This part joins the two sides of a robot's ankle fork and carries the steering servo of the foot below it. Four are needed.

Take the steering axis as datum; the ankle axis crosses it at right angles, 41 mm above your upper face. The fork's sides are 6 mm plates, 54 mm wide, with inner faces at +55 mm (driven) and -57 mm (free). Both have 4.5 mm holes 45 mm below the ankle axis, at 0 and 19 mm either side of the middle. The driven one also has 4 mm pin holes at 9.5 mm either side. The plates end 49 mm below the axis.

The steering servo hangs underneath. Its back is 42 mm square, with four M3 threads, 8 mm deep, on a 26 mm square. The ankle servo's corners swing 34.8 mm from its axis.

In a hard step the foot pushes up with 285 N and tilts your part along its length with 57 N m. Peak ankle torque is 37 N m.

The span is fixed at 112 mm by the fork's sides, and the depth at 8 mm by where they end. What is left is how to fasten a servo in the middle and threads in the ends of one flat bar. I mill it from 6061-T6 plate, 54 mm wide.

Each end gets three M4 threads, 12 mm deep, on the middle of the thickness. The driven end also has two 4 mm pin holes, 8 mm deep, to take the ankle's torque.

The steering servo is held by four M3 from above. Their heads sink 3.5 mm into the plate, so nothing stands up toward the swinging ankle servo, which clears the face by 6.2 mm.

Two windows of 16 x 34 mm save weight. They leave a 42 mm land, just the servo's width, and 10 mm of metal along each edge. Taken as hinged at both ends, the plate sees about 110 MPa in those edges from the step's tilt and push together, 40 percent of yield. The tap drills end about 4 mm short of the nearer window.

CAD program (OpenSCAD, mm):

```openscad
// Ankle bridge.

$fn = 96;
eps = 0.01;

PITCH = 0.7;   // M4
CLEAR = 3.4;   // M3
CORE = 3.3;    // M4
SINK_D = 6.5;
SINK_DEPTH = 3.5;

width = 54;
bridge = 8;
screw = 4;
screws_at = [-19, 0, 19];
length = 108;  // servo
HORN_PROUD = 2;
REAR_SQUARE = 26;
PIN_D = 4;
PIN_HOLE = 8;
STUB_SHOULDER_H = 4;

windows = [-29, 29];
window = [16, 34];
window_r = 6;

// Twice the way from a servo's middle to the face of its horn.
span = length + HORN_PROUD;

// Where a fork's idler cheek and horn cheek begin, from the servo's middle.
start = HORN_PROUD - span / 2 - STUB_SHOULDER_H;
end = span / 2;

bridge_screws = [for (y = screws_at) [0, y]];

// A pin stands midway between each two screws of a large fork, and carries its torque.
bridge_pins = [for (i = [0 : len(screws_at) - 2]) [0, (screws_at[i] + screws_at[i + 1]) / 2]];

// The corners of a rectangle.
function grid(dx, dy) = [for (i = [-1, 1], j = [-1, 1]) [i * dx / 2, j * dy / 2]];

// Holes into a face whose z points out of the piece.
module drill(points, d, depth) {
    for (p = points)
        translate([p[0], p[1], -depth])
            cylinder(d = d, h = depth + eps);
}

// Blind threads, with the tap drill's run-out.
module tap(points, d, depth) {
    drill(points, d, depth);
    drill(points, CORE, depth + 3 * PITCH);
}

module counterbore(points, depth, sink = SINK_DEPTH) {
    drill(points, CLEAR, depth);
    drill(points, SINK_D, sink);
}

// The threads and pin holes for two cheeks.
module bridge_ends() {
    for (s = [-1, 1])
        translate([s < 0 ? start : end, 0, bridge / 2])
            rotate([0, 90 * s, 0]) {
                tap(bridge_screws, screw, 4 * screw - 4);
                if (s > 0)
                    drill(bridge_pins, PIN_D, PIN_HOLE);
            }
}

// The plate between the fork's two sides (cheeks): x points to the driven side (horn),
// z = 0 is the upper face, toward the ankle servo, and z points down.
module bridge_plate() {
    difference() {
        linear_extrude(bridge)
            difference() {
                translate([start, -width / 2])
                    square([end - start, width]);
                for (x = windows)
                    translate([x, 0])
                        offset(r = window_r)
                            square([window[0] - 2 * window_r, window[1] - 2 * window_r], center = true);
            }
        bridge_ends();
    }
}

difference() {
    bridge_plate();
    rotate([180, 0, 0])
        counterbore(grid(REAR_SQUARE, REAR_SQUARE), bridge + eps);
}
```
